The thickest segment of our robot thumb has its motor and gears on an open chassis. Please cover one side of it; a mirrored half meets yours at the centre plane. The run is 400 a year.

Datum: the thumb's middle joint, on the centre plane, with "below" toward the wrist. The chassis ends in a root block with a side face 8 mm from the centre plane. It has M1.6 threads 4.8 mm back, 43.5 mm below and 14 mm back, 42.5 mm below. The gearbox at the joint reaches 5.9 mm sideways, 10 mm in front (toward the palm) and 14 mm back, where its roof is 7 mm above the joint. Its lower front edge slants from 10 mm in front and 5.5 mm below to 7 mm in front and 10 mm below. A spine before the motor, up to 5 mm in front, and a strap behind it, up to 16.4 mm back, join the gearbox to the root block. Both reach 2.6 mm sideways, and the block's back is 16.4 mm back too. The 12 mm motor lies 9 mm back, from 8.5 to 43 mm below. A moving rod beside it reaches 7.55 mm sideways.

At the joint, the next segment's round ear, 7.2 mm in radius, turns between 7.7 and 11 mm from the centre plane. A soft pad will span both halves on the palm side. Held objects press there with up to 50 N.

At 400 a year a mould or die wouldn't pay, so the cover is milled from solid 6061, outside first, then inside. Its wall is 1.8 mm, and 1.1 mm under the pad. Round the gearbox it thins, to 1 mm at the top and about 0.7 mm under the pad's upper end. There 25 N on each half, 6 mm from the thin spot, bend a strip 10 mm wide to 25 × 6 / (10 × 0.7² / 6) = 184 MPa; 6061-T6 yields at about 275 MPa, so it holds. At the lower rim the pocket for the root block would run out through the skin and leave a sharp edge. That rim is therefore trimmed back to where it is at least 0.5 mm thick: it ends 43 mm below the joint in front and 45 mm below at the back, and between them a tongue reaches down to 52 mm over the root block's side. The trim stays over 2 mm away from the screws' counterbores.

In the hollows the inside corners have radii of 2.1 mm or more, so that ball cutters reach them. The pockets for the root block, the strap and the gearbox's front have flat floors with square edges and corners of 1.6 mm or more, for a 3 mm flat end mill.

The only threads for a cover are in the root block, so the cover seats on its side face, and two M1.6 screws hold it there. Their heads sit in counterbores, with 1.2 mm of aluminium under them. Further up it should touch nothing. The hollow inside clears the motor and the moving rod, and the gearbox has at least 0.2 mm of room. Left square, the cover's palm-side edge, 8.2 mm in front of the joint and 8.15 mm below it, would overlap the gearbox's slanted edge by 0.03 mm. This inner edge therefore has a 0.5 mm bevel from 4 to 6.1 mm sideways, which leaves 0.28 mm. The cover can shift by 0.1 mm on its screws. With its front wall 2.6 mm in front, the root block's pocket would leave the spine only 0.05 mm of room where it enters, 37 mm below the joint. The wall therefore lies 2.8 mm in front, which leaves 0.25 mm.

Where the next segment's ear turns, the edge is cut to a 7.6 mm radius, which leaves an even 0.4 mm gap. The joint face stops 0.05 mm short of the centre plane, so the two halves never fight each other for their seats.

A recess 0.7 mm deep takes the pad. Once bonded, the pad also ties the free ends of both halves together.

The part in CadQuery (millimetres):

```python
"""Thumb back cover."""

import math
import cadquery as cq

ROOF = 7
CHEEK_OUT = 5.9
HOUSING_BACK = 14
SPINE_HALF = 2.6
STRAP_BACK = 16.4
ROOT_HALF = 8
DISC_R = 7.2
COVER_SCREWS, COVER_SCREW_X, COVER_WALL = [(4.8, -43.5), (14, -42.5)], 9.2, 1.8
COVER = [(-52, 9.6, 5, 10, 15.5), (-48, 10.6, -0.5, 8.5, 17.8), (-42, 11.4, -6.5, 7, 19.2), (-32, 11.8, -8.6, 6, 19.8),
         (-16, 11.8, -10.2, 5.5, 19), (-6, 11.4, -11, 5, 17.8), (2, 10.6, -10, 5, 16.8), (7, 9.6, -8, 5, 15.8), (10, 8.2, -5, 5, 14)]
COVER_PAD = [(-14, -40), (3.6, -40), (3, -10), (-14, -9)]


def belt(plane, *circles):
    """What a belt encloses that runs anticlockwise round (u, v, radius); a negative radius is a hollow, none a corner."""
    circles = [c if len(c) > 2 else (*c, 0) for c in circles]
    leave = [math.atan2(v1 - v0, u1 - u0) - math.acos((r - s) / math.hypot(u1 - u0, v1 - v0))
             for (u0, v0, r), (u1, v1, s) in zip(circles, circles[1:] + circles[:1])]
    wire = plane
    for k, (u, v, r) in enumerate(circles):
        turn = (leave[k] - leave[k - 1]) % math.copysign(2 * math.pi, r)
        start, middle, end = [(u + r * math.cos(a), v + r * math.sin(a))
                              for a in (leave[k - 1], leave[k - 1] + turn / 2, leave[k])]
        wire = wire.lineTo(*start) if k else wire.moveTo(*start)
        if r:
            wire = wire.threePointArc(middle, end)
    return wire.close()


def section(z, x0, x1, front, mid, back, corner, front_full, back_full):
    """A rounded section, widest at y = mid. A corner's fullness of 0.55 is an ellipse, 1 nearly square."""
    edges = []
    for y, k in ((front, front_full), (back, back_full)):
        for x, s in ((x0, 1), (x1, -1)):
            edges.append(cq.Edge.makeBezier([cq.Vector(x, mid, z), cq.Vector(x, mid + k * (y - mid), z),
                                             cq.Vector(x + s * (1 - k) * corner, y, z), cq.Vector(x + s * corner, y, z)]))
    return cq.Wire.assembleEdges(edges)


COVER_FULL = (0.76, 0.84)


def cover_skin(grow):
    skin = cq.Solid.makeLoft([section(z, -w - grow, w + grow, f - grow, m, b + grow, w + grow, *COVER_FULL)
                              for z, w, f, m, b in COVER])
    return cq.Workplane(obj=skin)


def make_thumb_back_cover():
    room = (
        cover_skin(-COVER_WALL)
        .intersect(cq.Workplane(origin=(-15, -20, -37)).box(30, 45, 43, centered=False))
        .faces("|Z").edges().fillet(2.1)
    )

    gearbox_half = CHEEK_OUT + 0.3
    gearbox_room = (
        cq.Workplane(origin=(-gearbox_half, -5, -14))
        .box(2 * gearbox_half, HOUSING_BACK + 0.3 + 5, ROOF + 2 + 14, centered=False)
        .edges("|Z and <Y").fillet(2.5)
        .edges("|Z and >Y").fillet(5)
        .faces("|Z").edges().fillet(2.1)
    )

    # The lower rim ends where the wall beside the root block's pocket is still 0.5 thick
    side_view = belt(
        cq.Workplane("YZ", origin=(0.05, 0, 0)),
        (-15, -43), (-4, -46, -3), (10.5, -55), (12, -55), (18.5, -48, -3), (22, -45),
        (22, 13), (8.3, 13), (0, 0, -DISC_R - 0.4), (-15, -8.6),
    ).extrude(15 - 0.05)

    pad = (
        cq.Workplane("YZ").polyline(COVER_PAD).close().extrude(20, both=True)
        .edges("|X").edges(">>Y[-2]").fillet(11)
        .edges("|X").edges(">Y").fillet(6)
        .cut(cover_skin(-0.7))
    )

    # seat on the chassis, clear of its spine
    seat = (
        cq.Workplane(origin=(0, -2.8, -60))
        .box(ROOT_HALF, STRAP_BACK + 0.2 + 2.8, 25, centered=False)
        .edges("|X").fillet(1.6)
    )

    # room for its strap
    strap_room = (
        cq.Workplane("YZ")
        .polyline([(10, -38), (STRAP_BACK + 0.2, -38), (STRAP_BACK + 0.2, -6.5), (13, -1), (10, -1)])
        .close().extrude(SPINE_HALF + 0.3)
        .edges("|X").edges(">Y").edges(">Z").fillet(3)
    )

    front_room = (
        cq.Workplane(origin=(0, -8.2, -12))
        .box(CHEEK_OUT + 0.2, 8.2, 12, centered=False)
        .edges("|X").fillet(1.6)
    )

    # bevel, clear of the gearbox's slanted edge
    bevel = (
        cq.Workplane("YZ").polyline([(-8.9, -8), (-8, -8.9), (-8, -8)]).close()
        .extrude(CHEEK_OUT + 0.2)
    )

    screw_heads = (
        cq.Workplane("YZ", origin=(COVER_SCREW_X, 0, 0))
        .pushPoints(COVER_SCREWS).circle(3.3 / 2).extrude(12 - COVER_SCREW_X)
    )
    screw_holes = (
        cq.Workplane("YZ", origin=(ROOT_HALF, 0, 0))
        .pushPoints(COVER_SCREWS).circle(1.8 / 2).extrude(COVER_SCREW_X - ROOT_HALF)
    )

    return (
        cover_skin(0)
        .intersect(side_view)
        .cut(pad)
        .cut(room)
        .cut(seat)
        .cut(strap_room)
        .cut(gearbox_room)
        .cut(front_room)
        .cut(bevel)
        .cut(screw_heads)
        .cut(screw_holes)
    )


result = make_thumb_back_cover()
```
